The forearm of our robot rolls on a hollow spindle, and its gearing sits behind the elbow housing. Design the case round it. Positions are along the spindle's axis, growing forward.

The housing's rear face is at 95, with a 90 mm bore and eight M5 threads on a 120 mm circle. From the rear go in: a fixed reducer ring, 135 × 13 mm, at 61, with eight holes on the same circle; the reducer's cup, 102 mm across up to 84, and its 76 mm flange, both turning, up to 99; a 60 × 78 × 10 bearing at 100, whose outer ring must float 0.3 mm; a 64 × 74 × 6 seal ending at 117. A 90 mm wheel turns at 42 to 53, driven by a 57 mm pinion 71.5 mm below the axis, which reaches 59 with its screw. A flat lid closes the case at 41.

Peak torque is 100 N m, bearing load about 1 kN. It's full of grease and hangs on the elbow, so weight counts. 2,000 a year.

Ring, bearing and seal must share one axis, or the reducer runs rough. All their seats therefore get smaller from the rear forward, and one tool side mills them in a single set-up: 135, 78 and 74 mm. The spigot that enters the housing's 90 mm bore is then milled true to them.

Weight asks for aluminium, and A356 gravity die cast suits this open shape at 2,000 a year. The case is a drum of 78 mm radius with a lobe of 42 round the pinion. The lobe's pocket leaves the pinion about 3 mm and stops at 61, since only the pinion needs it.

The reducer ring lies on a 21 mm thick shoulder with eight through holes. The same M5 screws clamp ring, case and housing, so the 100 N m go straight into the housing. The bearing's seat is 0.3 mm deeper than the bearing reaches, for its float. Eight M4 threads and two dowel holes in the rear rim take the lid.

The model, in build123d:

```python
"""R gear case. x is the position along the spindle's axis, which lies 200 above the program's origin."""

import math
from collections import namedtuple
from build123d import *

UP = (0, 0, 1)
FRONT = (1, 0, 0)
REAR = (-1, 0, 0)
LEFT = (0, 1, 0)
Holes = namedtuple("Holes", "name out at d depth tapped blind seat", defaults=(False, False, None))
Bore = namedtuple("Bore", "name out at steps fits", defaults=((),))
Ring = namedtuple("Ring", "bore outside width")
Gear = namedtuple("Gear", "module teeth start end")


def polar(radius, angle, centre=(0, 0)):
    return centre[0] + radius * math.cos(math.radians(angle)), centre[1] + radius * math.sin(math.radians(angle))


def circle_of(count, diameter, start=0, centre=(0, 0)):
    return [polar(diameter / 2, start + 360 * k / count, centre) for k in range(count)]


def at_x(x, points):
    return [(x, y, z) for y, z in points]


R_UP = 200  # height of the spindle's axis above the origin
DRAFT = 2
LEAD_IN = 0.5
SLIP = 0.04  # clearance of a spigot, off the shaft
H7 = 0.02  # seats over 100 lie in the middle of H7; they are milled round to a probed size, not bored
GAS_THREAD = 16.662  # G 3/8
PITCH = {3: 0.5, 4: 0.7, 5: 0.8, 6: 1, 8: 1.25, 10: 1.5, 12: 1.75, 16: 2, GAS_THREAD: 1.337}
CLEAR = {3: 3.4, 4: 4.5, 5: 5.5, 6: 6.6, 8: 9, 10: 11, 12: 13.5, 16: 18}


def milled(d):
    return d + H7 * (d > 100)


def head_rooms(out, places, depth=6):
    """Hidden recesses in which the heads of a fixture's screws lie under the face that is milled"""
    return Holes("head rooms", out, places, 14, depth, blind=True)


R_WAVE = Ring(102, 135, 13)
R_WAVE_AT = 61
R_WAVE_PCD = 120
R_CUP_END = 88
R_TAIL_BEARING = Ring(60, 78, 10)
SEAL_64 = Ring(64, 74, 6)
BARREL_REAR = 95
R_AXIS = (0, R_UP)
TAIL_AT = 100
FLOAT = 0.3
R_CASE_SCREWS, R_CASE_SPIGOT = circle_of(8, R_WAVE_PCD, 22.5, R_AXIS), 90
R_CASE_THREADS = Holes("gear case threads", REAR, at_x(BARREL_REAR, R_CASE_SCREWS), 5, 14, True)
R_WHEEL, R_PINION = Gear(1, 88, 42.5, 53), Gear(1, 55, 42, 54.5)
R_MOTOR = (0, R_UP - R_WHEEL.module * (R_WHEEL.teeth + R_PINION.teeth) / 2)
R_CASE = [(*R_MOTOR, 42), (*R_AXIS, 78)]
R_CASE_REAR = 41
R_LOBE_END = 68
R_CASE_END = 119
R_LID_SCREWS = [polar(73, a, R_AXIS) for a in (-45, 0, 45, 90, 135, 180, 225)] + [polar(37, 270, R_MOTOR)]
R_LID_DOWELS = Holes("dowel holes", REAR, at_x(R_CASE_REAR, [polar(73, a, R_AXIS) for a in (22.5, 157.5)]), 5, 10, blind=True)
R_LID_THREADS = Holes("lid threads", REAR, at_x(R_CASE_REAR, R_LID_SCREWS), 4, 12, True, True)
R_VENT = Holes("R grease outlet", UP, [(81, 0, R_UP + 76.5)], 6, 24, True)
R_CASE_BOLTS = Holes("through bolts", FRONT, R_CASE_THREADS.at, CLEAR[5], BARREL_REAR - R_WAVE_AT - R_WAVE.width)
R_CASE_HEAD_ROOMS = head_rooms(FRONT, R_CASE_BOLTS.at[::2])
R_CASE_CUTS = [
    Bore("reducer, bearing and seal seats", REAR, (R_CASE_REAR, *R_AXIS), [(d, x - R_CASE_REAR) for d, x in (
        (R_WAVE.outside + 1.5, R_WAVE_AT), (milled(R_WAVE.outside), R_WAVE_AT + R_WAVE.width), (R_WAVE.bore + 6, R_CUP_END - 2),
        (R_TAIL_BEARING.outside, TAIL_AT + R_TAIL_BEARING.width + FLOAT), (SEAL_64.outside, R_CASE_END - 2), (SEAL_64.bore + 2, R_CASE_END))], (milled(R_WAVE.outside), R_TAIL_BEARING.outside, SEAL_64.outside)),
    R_LID_THREADS, R_LID_DOWELS, R_VENT,
]


def tangent_points(circles):
    """For each circle of an outline: where the tangent arrives, the middle of its arc, and where the next one leaves."""
    normals = []
    for (x0, y0, r0), (x1, y1, r1) in zip(circles, circles[1:] + circles[:1]):
        normals.append(math.degrees(math.atan2(y1 - y0, x1 - x0) - math.acos((r0 - r1) / math.hypot(x1 - x0, y1 - y0))))
    arcs = []
    for (x, y, r), arrive, leave in zip(circles, normals[-1:] + normals, normals):
        turn = (leave - arrive) % 360 if r > 0 else -((arrive - leave) % 360)
        arcs.append([polar(r, arrive + part * turn, (x, y)) for part in (0, 0.5, 1)])
    return arcs


def outline(circles, plane=Plane.XY, inset=0):
    """The face inside an outline of circles and tangents."""
    circles = [(x, y, r - inset) for x, y, r in circles]
    if len(circles) == 1:
        return plane * Face(Wire.make_circle(circles[0][2], Plane((*circles[0][:2], 0))))
    arcs, edges = tangent_points(circles), []
    for arc, following in zip(arcs, arcs[1:] + arcs[:1]):
        edges += [Edge.make_three_point_arc(*arc), Edge.make_line(arc[2], following[0])]
    return plane * Face(Wire(edges))


def polygon(points, plane=Plane.XY):
    return plane * Face(Wire.make_polygon(points))


def pad(circles, plane, start, end, widest=None, draft=DRAFT, edge=(0, 0), inset=0):
    """An outline raised from start to end over a plane, drafted away from the level "widest", with rounded edges at its ends."""
    widest = start if widest is None else widest
    levels = [start, widest, end] if min(start, end) < widest < max(start, end) else [start, end]
    solid = Solid.make_loft([outline(circles, plane.offset(h), inset + abs(h - widest) * math.tan(math.radians(draft))).outer_wire() for h in levels], ruled=True)
    for level, radius in zip((start, end), edge):
        if radius:
            solid = solid.fillet(radius, edges_on(solid, plane.offset(level)))
    return solid


def edges_on(shape, plane):
    return [e for e in shape.edges() if all(abs(plane.to_local_coords(e @ t).Z) < 1e-3 for t in (0, 0.5, 1))]


def frame(at, out, x=None):
    """The place whose z points along out."""
    return Plane(at, x_dir=x or (LEFT if abs(out[0]) == 1 else FRONT), z_dir=out).location


def spun(points):
    """A solid of revolution about z, from (radius, z) points."""
    points = [p for p, before in zip(points, points[-1:] + points) if math.dist(p, before) > 1e-6]
    return Solid.revolve(polygon(points, Plane.XZ), 360, Axis.Z)


def tap_drill(d):
    return round(20 * (d - PITCH[d])) / 20


def drilled_depth(holes):
    """A blind thread's core hole runs on for two and a half pitches."""
    return holes.depth + (2.5 * PITCH[holes.d] if holes.tapped and holes.blind else 0)


def hole_tool(holes):
    r, core = holes.d / 2, (tap_drill(holes.d) if holes.tapped else holes.d) / 2
    top = [(0, holes.seat[1]), (holes.seat[0] / 2, holes.seat[1]), (holes.seat[0] / 2, 0), (r, 0)] if holes.seat else [(0, 0.5), (r, 0.5)]
    floor = -drilled_depth(holes)
    end = [(core, -holes.depth), (core, floor), (0, floor - core * math.tan(math.radians(31 if any(word in holes.name for word in ("dowel", "head room", "S grease")) else 20)))] if holes.blind else [(0, floor)]
    return spun([*top, (r, -holes.depth), *end])


def bore_tool(bore):
    points, level = [], 0
    for d, depth in bore.steps:
        points += [(d / 2 + LEAD_IN, level), (d / 2, level - LEAD_IN)] if d in bore.fits else [(d / 2, level)]
        points.append((d / 2, level := -depth))
    return spun([(0, 0.5), (points[0][0], 0.5), *points, (0, level)])


def machine(cuts):
    """Cuts bores and holes in the part that is being built."""
    for cut in cuts:
        if isinstance(cut, Bore):
            add(frame(cut.at, cut.out) * bore_tool(cut), mode=Mode.SUBTRACT)
    if holes := [frame(at, cut.out) * tool for cut in cuts if isinstance(cut, Holes) for tool in [hole_tool(cut)] for at in cut.at]:
        add(holes, mode=Mode.SUBTRACT)


def gear_case_form(stock=0):
    with BuildPart() as form:
        add(pad(R_CASE, Plane.YZ, R_CASE_REAR - stock, R_LOBE_END, edge=(0, 0.5)))
        add(pad(R_CASE[1:], Plane.YZ, R_CASE_REAR - stock, BARREL_REAR + stock, inset=0.6))
        add(pad([(*R_AXIS, (R_CASE_SPIGOT - SLIP) / 2 + stock)], Plane.YZ, BARREL_REAR, R_CASE_END + stock, draft=1 if stock else 0))
        add(pad([(*R_MOTOR, 32)], Plane.YZ, R_CASE_REAR - 3, R_WAVE_AT, edge=(0, 1.5)), mode=Mode.SUBTRACT)  # for the pinion
    return form.part


with BuildPart() as case:
    add(gear_case_form())
    machine([*R_CASE_CUTS, R_CASE_BOLTS, R_CASE_HEAD_ROOMS])

result = case.part
```
